A float valve keeps disinfectant at a steady level in a fogger's basin, and this lever links the float to the valve. It rocks on a 3 mm pin, 20 mm long, through an upright 12 mm post that ends 6 mm above the pin; the valve's stem, 0.8 mm wide at its tip, comes down 20 mm to one side, ends level with the pin when shut, needs 0.3 N to open and should lift by 3 mm, though a sagging tank may set it up to 3.3 mm lower. The float is a 26 g ball of 45 mm with a 3 mm boss tapped M4, and the valve should shut when the liquid stands 32 mm below the pin. The lever is immersed in part, must limit its own swing, and has a yearly run of 200.

With the float's centre 54 mm out and the stem at 20 mm, the float's weight opens the valve with 0.255 × 54/20 = 0.69 N in a dry basin. I hang that centre 26 mm below the pin. When the liquid is 32 mm below the pin, the ball dips 16.5 mm and loses 14.5 g; the rest gives 0.3 N at the stem, and the valve shuts there.

The lever is printed solid in PETG, which bears the disinfectant, lying on its side so that the layers follow the arm.

It straddles the post with a 12.6 mm slot in its 20 mm width. The slot's ends are the stops: they meet the post 9° one way, which lifts the stem 3.2 mm, and 15° the other, which lets the pad sink 5.2 mm and covers the sagging tank. The pad is 16 mm long, so the stem cannot miss it. A 4 mm thick leg takes the float's screw.

The part in build123d (millimetres):

```python
"""Feed lever. Rocks on the post: as the float at -x sinks, the pad at +x lifts the tank's poppet. It is level as the poppet seats; the two webs are its stops."""

import math
from build123d import *

CLEAR = {3: 3.4, 4: 4.5, 5: 5.5, 6: 6.6, 8: 9}  # ISO 273 clearance holes
VALVE_ARM = 20
FLOAT_ARM = 54
FLOAT_DROP = 26
FLOAT_FALL, FLOAT_RISE = 9, 15  # degrees from level to each stop
FLOAT_POST_D = 12
LEVER_W, LEVER_T, LEVER_HUB, LEVER_PAD, FLOAT_D, FLOAT_BOSS = 20, 4, 10, 16, 45, 3
CUT = Mode.SUBTRACT


def holes(*groups):
    """Sketch of round holes; each group is a diameter and its places."""
    with BuildSketch() as sketch:
        for d, points in groups:
            with Locations(*points):
                Circle(d / 2)
    return sketch.sketch


def lever_web(side, angle):
    """One end of the lever's slot, from below: it lies against the post once the lever has swung that far, and opens out above."""
    r, swing = FLOAT_POST_D / 2, math.radians(angle)
    stop = [(side * (r * math.cos(swing) + t * math.sin(swing)), r * math.sin(swing) - t * math.cos(swing)) for t in (LEVER_HUB + 3, 3)]
    return [*stop, (side * (r + 3), r + 1)]


r, leg, foot = FLOAT_POST_D / 2, FLOAT_D / 2 + FLOAT_BOSS - FLOAT_ARM, -FLOAT_DROP - 6
heel, toe = VALVE_ARM - LEVER_PAD / 2, VALVE_ARM + LEVER_PAD / 2
with BuildPart() as lever:
    with BuildSketch(Plane.XZ):
        Polygon((leg, foot), (leg + LEVER_T, foot), (leg + LEVER_T, -LEVER_HUB - LEVER_T), (leg + 2 * LEVER_T, -LEVER_HUB), (heel, -LEVER_HUB),
                (toe, -LEVER_T), (toe, 0), (heel, 0), (r, r), (-r, r), (leg, -LEVER_HUB), align=None)
        Circle(CLEAR[3] / 2, mode=CUT)
    extrude(amount=LEVER_W / 2, both=True)
    with BuildSketch(Plane.XZ):
        Polygon(*lever_web(1, FLOAT_RISE), *reversed(lever_web(-1, FLOAT_FALL)), align=None)
    extrude(amount=r + 0.3, both=True, mode=CUT)
    extrude(Plane.YZ.offset(leg) * holes((CLEAR[4], [(0, -FLOAT_DROP)])), LEVER_T, mode=CUT)

result = lever.part
```
